We need the end plate that closes the inner end of a detachable wing, 300 a year for left and right. It is open to rain and handling whenever the wing is off.

Axes: y aft from the nose, z up from the chord plane. The skins' inside has a 13% section with 4% camber, from y 457 to 851. A foam core under the upper skin begins 2.5 outboard of the wing's end face.

Through the plate pass two sleeves, 32 across at y 589.3, z 14.9, and 18 across at y 719.4, z 13.9. A locking tongue, 16 × 4, comes through at y 562, z 24; its shoulders, 23 wide, pull on the plate's outboard face with up to 175 N. A power plug with a rounded body of 28 × 12 sits at y 655, z 15, its flange on the inboard face. Its two M3 nuts, 5 across, are 20 to each side and 2 long.

Because this face gets wet and carries a power plug, I choose phenolic laminate: it insulates and hardly swells. It is 2 mm thick, so the plug's nuts end flush and the plate stops short of the foam core. The laser cuts outline and openings in one go.

The outline lies 0.1 inside the skins for adhesive. It stops short of the trailing edge, where the skins leave no useful height. This leaves a gap behind the plate, 12 long, 4.2 high at the plate and 0.6 at the trailing edge, which would let rain into the wing. I have it filled with thickened adhesive, 5 deep from the end face, when the skins are bonded on, and wiped flush with the plate, so that nothing holds the wing off its seat.

The sleeves' holes have 0.3 of play, which the adhesive fills while a jig holds the sleeves. The tongue's slot is 16.3 × 4.3, so each shoulder keeps over 3 mm of bearing. 175 N on about 27 mm² is 6.5 MPa.

The plug's opening is 0.4 larger than its body. I cut no lightening holes, so the plate and the filling behind it close the wing's end. Its openings suit either side, so left and right wings share one piece.

The model, in build123d:

```python
"""Root rib."""

import math
from collections import namedtuple
from build123d import *

CUT = Mode.SUBTRACT
GLUE = 0.1  # bond line
SEAT = 0.3
PLY = 3
LAMINATE = 2
TENON_PLAY = 0.3
Panel = namedtuple("Panel", "x0 x1 le0 te0 le1 te1 thick camber skin")
INNER = Panel(168, 490, 457, 851, 492, 846, 0.13, 0.04, 0.5)
OUTER = Panel(490, 1440, 492, 846, 535, 778, 0.13, 0.04, 0.6)
CORE_T, CORE_FRONT, CORE_SLITS, CORE_BACK = 3, 0.05, 0.58, {INNER: 0.94, OUTER: 0.7}
EDGE = 0.3  # half the room between the skins at the trailing edge
WING_Z = 286
INCIDENCE = 2
INNER_AT = Pos(0, INNER.te0, WING_Z) * Rot(-INCIDENCE, 0, 0) * Pos(0, -INNER.te0, 0)
LOCK_Y = 562
Tube = namedtuple("Tube", "y z sleeve joiner bore length")
MAIN, REAR = Tube(590, 310, 32, 30, 27, 1144), Tube(720, 304.5, 18, 16, 14, 1105)
KINK_RIB_T = 6
TONGUE_Z, TONGUE_T, TONGUE_WIDTH = 24, 4, 16
PLUG_Y = 655
PLUG_Z = 15
PLUG_BODY = (28, 12)
PLUG_SCREWS = 20
PLUG_NUT_D = 5
Flap = namedtuple("Flap", "panel x0 x1 share lugs rod horn_lug link travel")
AILERON = Flap(OUTER, 880, 1330, 0.77, (30, 225, 420), (-1, 614), 1, 74, 20)
HINGE_WEB = 13


def span(middle, size):
    return middle - size / 2, middle + size / 2


def point(place, *xyz):
    return (place * Pos(*xyz)).position


def way(place, *xyz):
    return point(place, *xyz) - place.position


def foil_point(le, te, thick, camber, t, off=0):
    """y, z on a section: t runs from 1 at the upper trailing edge over 0 at the nose to -1; off is measured outward."""
    def bare(t):
        u, chord = t * t, te - le
        half = 5 * thick * chord * (0.2969 * abs(t) - 0.126 * u - 0.3516 * u ** 2 + 0.2843 * u ** 3 - 0.1036 * u ** 4) + EDGE * u  # NACA four-digit
        return le + u * chord, camber * chord * u * (1 - u) * (1 - 0.55 * u) / 0.187 + math.copysign(half, t)
    (y, z), (y0, z0), (y1, z1) = bare(t), bare(t - 1e-4), bare(t + 1e-4)
    run = math.hypot(y1 - y0, z1 - z0)
    return y - off * (z1 - z0) / run, z + off * (y1 - y0) / run


def foil(section, place, off=0, share=1):
    """The outline of a section (leading edge, trailing edge, thickness, camber) up to a share of its chord; place turns y, z into a point."""
    points = [Vector(place(*foil_point(*section, math.sqrt(share) * k / 12, off))) for k in range(12, -13, -1)]
    curve = Edge.make_spline(points, parameters=list(range(25)))
    if off > 0 and share == 1:
        return Wire([curve, Edge.make_three_point_arc(points[-1], place(section[1] + off, 0), points[0])])
    return Wire([curve, Edge.make_line(points[-1], points[0])])


def hollow_share(section, off):
    """How far back a section still has 1.5 of room inside its wall."""
    return next(k / 100 for k in range(99, 20, -1) if foil_point(*section, math.sqrt(k / 100), off)[1] - foil_point(*section, -math.sqrt(k / 100), off)[1] > 1.5)


def section_of(panel, x):
    f = (x - panel.x0) / (panel.x1 - panel.x0)
    return panel.le0 + f * (panel.le1 - panel.le0), panel.te0 + f * (panel.te1 - panel.te0), panel.thick, panel.camber


def skin_z(panel, x, y, face, off=0):
    """Height of the upper (1) or lower (-1) skin's inside over the chord plane."""
    le, te, *shape = section_of(panel, x)
    return foil_point(le, te, *shape, face * math.sqrt(min(max((y - le) / (te - le), 0), 1)))[1] + face * off


def holes(places, d):
    with Locations(*places):
        Circle(d / 2, mode=CUT)


def hinge_point(flap, x, ahead=0):
    le, te, *_ = section_of(flap.panel, x)
    y = le + flap.share * (te - le)
    return Vector(x, y - ahead, (skin_z(flap.panel, x, y, 1) + skin_z(flap.panel, x, y, -1)) / 2)


def hinge_at(flap):
    """x along the hinge from the surface's inner end, y aft."""
    along = (hinge_point(flap, flap.x1) - hinge_point(flap, flap.x0)).normalized()
    return Location(Plane(hinge_point(flap, flap.x0), x_dir=along, z_dir=along.cross(Vector(0, 1, 0))))


def under_skin(section, place, shares, depths, face=1):
    """The outline of a band inside the upper (1) or lower skin, between two shares of the chord and two depths."""
    t0, t1 = (face * math.sqrt(share) for share in shares)
    high, low = ([Vector(place(*foil_point(*section, t0 + (t1 - t0) * k / 12, -depth))) for k in range(13)] for depth in depths)
    return Wire([Edge.make_spline(high), Edge.make_line(high[-1], low[-1]), Edge.make_spline(low[::-1]), Edge.make_line(low[0], high[0])])


def core_ends(panel):
    return (INNER.x0 + LAMINATE + 0.5, INNER.x1 - KINK_RIB_T / 2 - 0.5) if panel is INNER else (OUTER.x0 + KINK_RIB_T / 2 + 2.5, AILERON.x1)


def cored(panel, x):
    return panel in CORE_BACK and core_ends(panel)[0] < x < core_ends(panel)[1]


def lightening(panel, x, y0, y1, rim=4.5, mode=CUT, core=0):
    """A slot along the middle of a section, or of what a core leaves of it."""
    height = round(min(skin_z(panel, x, y, 1) - skin_z(panel, x, y, -1) for y in (y0 + 4, y1 - 4)) - 2 * rim - core)
    a, b = (Vector(y, (skin_z(panel, x, y, 1) + skin_z(panel, x, y, -1) - core) / 2) for y in (y0 + height / 2, y1 - height / 2))
    SlotCenterPoint((a + b) / 2, b, height, mode=mode)


def crossing(frame, x, origin, direction):
    """y, z where a line meets a panel's rib."""
    p, d = point(frame.inverse(), *origin), way(frame.inverse(), *direction)
    return tuple(p + d * ((x - p.X) / d.X))[1:]


def sleeve_holes(frame, x, play=SEAT):
    return [(crossing(frame, x, (0, tube.y, tube.z), (1, 0, 0)), tube.sleeve + play) for tube in (MAIN, REAR)]


def make_rib(panel, x, bores, slots, thickness=PLY, flap=None, gap=GLUE):
    """With a flap it ends on that flap's web."""
    le, te, *_ = section = section_of(panel, x + thickness / 2)
    share = hollow_share(section, -gap - 1)
    with BuildPart() as rib:
        with BuildSketch(Plane.YZ):
            add(Face(foil(section, lambda y, z: (y, z), -gap, share)))
            if flap:
                slant = math.hypot(1, way(hinge_at(flap), 1, 0, 0).Y)
                end = min(hinge_point(flap, at, (HINGE_WEB + PLY) * slant + GLUE).Y for at in span(x, thickness))
                split(bisect_by=Plane.YZ.offset(end), keep=Keep.BOTTOM)
            if cored(panel, x):
                add(Face(under_skin(section, lambda y, z: (y, z), (CORE_FRONT - 0.005, CORE_SLITS), (-1, CORE_T + 2 * GLUE))), mode=CUT)
            for centre, d in bores:
                holes([centre], d)
            for y0, y1 in slots:
                lightening(panel, x, y0, y1, core=CORE_T * (cored(panel, x) and y0 < le + CORE_SLITS * (te - le)))
        extrude(amount=thickness / 2, both=True)
    return rib.part


ROOT_RIB = INNER.x0 + LAMINATE / 2

with BuildPart() as rib:
    add(make_rib(INNER, ROOT_RIB, sleeve_holes(INNER_AT, ROOT_RIB), (), LAMINATE))  # thickened adhesive fills the gap from here to the trailing edge
    with BuildSketch(Plane.YZ):
        with Locations((LOCK_Y, TONGUE_Z)):
            Rectangle(TONGUE_WIDTH + TENON_PLAY, TONGUE_T + TENON_PLAY)
        with Locations((PLUG_Y, PLUG_Z)):
            SlotOverall(PLUG_BODY[0] + 0.4, PLUG_BODY[1] + 0.4)
        with Locations(*[(y, PLUG_Z) for y in span(PLUG_Y, 2 * PLUG_SCREWS)]):
            Circle((PLUG_NUT_D + SEAT) / 2)
    extrude(amount=LAMINATE, both=True, mode=CUT)

result = rib.part
```
